Our bottle conveyor stands on two legs, each a single post on a spreader with two feet. Please design the spreader; at two per machine that makes 600 a year.

Heights are from the floor, widths from the conveyor's centre line. The post is a round tube, 50.8 mm across, that comes down on the centre line. Its end is notched to sit on a round of the same diameter whose axis is level, 221 mm up. The feet stand at ±231 mm. Each has an upright M16 stud that reaches 100 mm up, held in a plug that closes the spreader's end at 58 mm.

Conveyor and bottles weigh less than 1000 N, or about 500 N a post. A control box hangs out behind, so allow 350 N on one foot. The floor gets wet, and the leg is in plain view.

Post and feet call for a level bar with two ends that turn down. One bent tube does that without mitred corners, which would need welding and grinding on a visible leg. 304 suits the wet floor.

The tube is 50.8 mm across because the post is notched for that. Both ends bend down on a 70 mm radius. That is tight for this tube: the outside of the bend stretches by 25.4 / 70 = 36 %, so it is bent over a mandrel and I take a 2 mm wall to have metal left there.

The bends leave 322 mm of straight bar in the middle, ample for the post. They also leave 93 mm straight at each end, and the foot's stud needs 42 of that.

The more loaded foot carries 350 N at 231 mm from the middle. The tube's section modulus is 3600 mm³, so the stress is 350 · 231 / 3600 = 22 MPa.

The part in OpenSCAD (millimetres):

```openscad
// Leg bow. The origin lies on the level bar's axis, 221 mm above the floor, at the conveyor's centre line; the bar runs along y.

$fn = 192;

LEG_D = 50.8;
BOW_Y = 231;
BOW_Z = 221;
BOW_R = 70;
BOW_END_Z = 55;
BOW_WALL = 2;
LEG_PLUG_RIM = 3;
BOW_FOOT_Z = BOW_END_Z + LEG_PLUG_RIM - BOW_Z;
eps = 0.01;

// A solid rod along the bow, its feet longer by extra.
module bent_rod(d, extra = 0) {
    rotate([90, 0, 0])
        cylinder(d = d, h = 2 * (BOW_Y - BOW_R + eps), center = true);

    for (side = [0, 1])
        mirror([0, side, 0]) {
            translate([0, BOW_Y - BOW_R, -BOW_R])
                rotate([90, 0, 90])
                    rotate_extrude(angle = 90)
                        translate([BOW_R, 0])
                            circle(d = d);

            translate([0, BOW_Y, BOW_FOOT_Z - extra])
                cylinder(d = d, h = -BOW_R - BOW_FOOT_Z + extra + eps);
        }
}

module leg_bow() {
    difference() {
        bent_rod(LEG_D);
        bent_rod(LEG_D - 2 * BOW_WALL, extra = 1);
    }
}

leg_bow();
```
